- Turns a picker's wrist through 90°, pushed by air from either end.
- Datum: axis of the 20 mm bore in which it slides.
- Pinion: module 1, 18 teeth, 20° pressure angle, 14 mm face; its axis crosses at 14 mm from the datum.
- Pistons: one screwed into each end, 7 mm thick, with an M4 stud 7 mm long and a seal in mid-thickness.
- The end caps' faces are 62.6 mm apart and stop the pistons.
- The pinion's pocket opens the bore over 22 mm in the middle; neither seal may run into it.
- Thrust 154 N, 251 N at the highest pressure.
- Lightly greased; 400 a year.

A quarter turn of a 9 mm pitch radius takes 14.1 mm of travel. Between caps 62.6 mm apart, that leaves 48.5 mm for rack and pistons, so the rack is 34.5 mm long. At the end of travel a seal's middle is still 13.7 mm from the pinion's centre, outside the 11 mm half-pocket.

The back stays round, 19.9 mm, and slides in the same bore as the pistons, so no separate guide is needed. The front is milled flat 6 mm from the axis, and eleven tooth gaps are cut with the pitch line at 5 mm, where the pinion needs it. The gaps are 0.08 mm wider than nominal for backlash.

The tooth roots lie 3.75 mm from the axis, which leaves 1.75 mm over the M4 threads in the ends. These are 8.5 mm deep for the 7 mm studs. I use 42CrMo4 for tooth wear.

The part in CadQuery (millimetres):

```python
"""Rack. Its round back slides in the wrist's bore, between two pistons."""

import math
import cadquery as cq

FREE_PLAY = 0.1
LEAD_IN = 0.5
MODULE = 1
RACK_PITCH_LINE = 5
PISTON_D = 20
RACK_L = 34.5
RACK_GAPS = 11
PISTON_STUD = (4, 7)
STUD_PITCH = 0.7

BACKLASH, FLANK = 0.08, math.tan(math.radians(20))
RACK_TIP, RACK_ROOT = RACK_PITCH_LINE + MODULE, RACK_PITCH_LINE - 1.25 * MODULE


def gap(x):
    return math.pi * MODULE / 4 + BACKLASH / 2 + (x - RACK_PITCH_LINE) * FLANK


def tapped(d, depth, pitch):
    """A cutter for a blind tapped hole, from the rack's low end up. It ends in the drill's point."""
    drill_d = round(d - pitch + 1e-6, 1)
    drill_depth = depth + 2 * pitch
    return (
        cq.Workplane("XZ", origin=(0, 0, -RACK_L / 2))
        .polyline([
            (0, 0),
            (d / 2, 0),
            (d / 2, depth),
            (drill_d / 2, depth),
            (drill_d / 2, drill_depth),
            (0, drill_depth + 0.3 * drill_d),
        ])
        .close()
        .revolve(360, (0, 0), (0, 1))
    )


part = (
    cq.Workplane("XY")
    .circle((PISTON_D - FREE_PLAY) / 2)
    .extrude(RACK_L / 2, both=True)
    .faces("|Z")
    .edges()
    .chamfer(LEAD_IN)
)

flat = cq.Workplane("XY", origin=(RACK_TIP, 0, 0)).box(20, 40, 2 * RACK_L, centered=(False, True, True))
part = part.cut(flat)

tooth_gap = (
    cq.Workplane("XZ")
    .polyline([
        (RACK_ROOT, -gap(RACK_ROOT)),
        (RACK_TIP, -gap(RACK_TIP)),
        (RACK_TIP, gap(RACK_TIP)),
        (RACK_ROOT, gap(RACK_ROOT)),
    ])
    .close()
    .extrude(20, both=True)
)
for i in range(RACK_GAPS):
    part = part.cut(tooth_gap.translate((0, 0, (i - (RACK_GAPS - 1) / 2) * math.pi * MODULE)))

stud_hole = tapped(PISTON_STUD[0], PISTON_STUD[1] + 1.5, STUD_PITCH)
part = part.cut(stud_hole).cut(stud_hole.mirror("XY"))

result = part
```
